- A plain bearing for the swing axis of a robot thumb, one in each of two steel eyes.
- Datum: the middle plane between the eyes; distances run outward along the axis.
- Eye: from 2.46 to 4.55 mm, reamed 4.0 mm, its outer mouth countersunk to 4.6 mm.
- A hardened steel pivot, 2.96 mm across, turns inside through 78°.
- A worm wheel's side face lies at 2.30 mm and the thumb carrier's cheek at 4.70 mm. Both turn with the pivot and must not rub on the steel eye.
- Radial load: 540 N held, 900 N for a second at standstill.
- Greased, indoors, slow movement.
- 20,000 a year.

This bearing works slowly under high pressure, and grease reaches it only at assembly. Phosphor bronze suits that against a hardened pivot. The held load gives 540 / (2.96 × 2.3) = 79 MPa, and the one-second peak about 132 MPa.

The bush is turned from bar with a 3 mm bore. Its seat is ground to 4.02 mm for a light press in the eye. A countersunk head, 4.6 mm across, stops it at the right depth without a shoulder that would cost width.

At 2.3 mm it is longer than the eye and stands out about 0.1 mm on both sides. The wheel and the cheek therefore run on bronze faces, each with 0.05 mm of play, and never touch the steel. A short lead at the inner end starts the press.

The part in build123d (millimetres):

```python
"""Swing bush. Its outer face, 4.65 mm from the middle plane between the eyes, is at z = 0, and z runs inward."""

from build123d import *

LEAD_IN = 0.3
HUB_BUSH_D = 4
HUB_BUSH_HEAD_D = 4.6
SWING_BUSH_FACE, SWING_BUSH_L = 4.65, 2.3
HUB_PRESS = 0.02
PIVOT_D = 3
TONGUE = 4.55


def headed_bush_profile(length, proud, lead):
    """From its countersunk head, which stands proud as a thrust face."""
    head, seat = HUB_BUSH_HEAD_D / 2, (HUB_BUSH_D + HUB_PRESS) / 2
    return [(head, 0), (head, proud), (seat, proud + head - seat), (seat, length - lead), (seat - 0.15, length)]


def swing_bush_profile():
    return headed_bush_profile(SWING_BUSH_L, SWING_BUSH_FACE - TONGUE, LEAD_IN)


bore = PIVOT_D
profile = swing_bush_profile()

with BuildPart() as piece:
    with BuildSketch(Plane.XZ):
        Polygon((bore / 2, 0), *profile, (bore / 2, profile[-1][1]), align=None)
    revolve(axis=Axis.Z)

result = piece.part
```
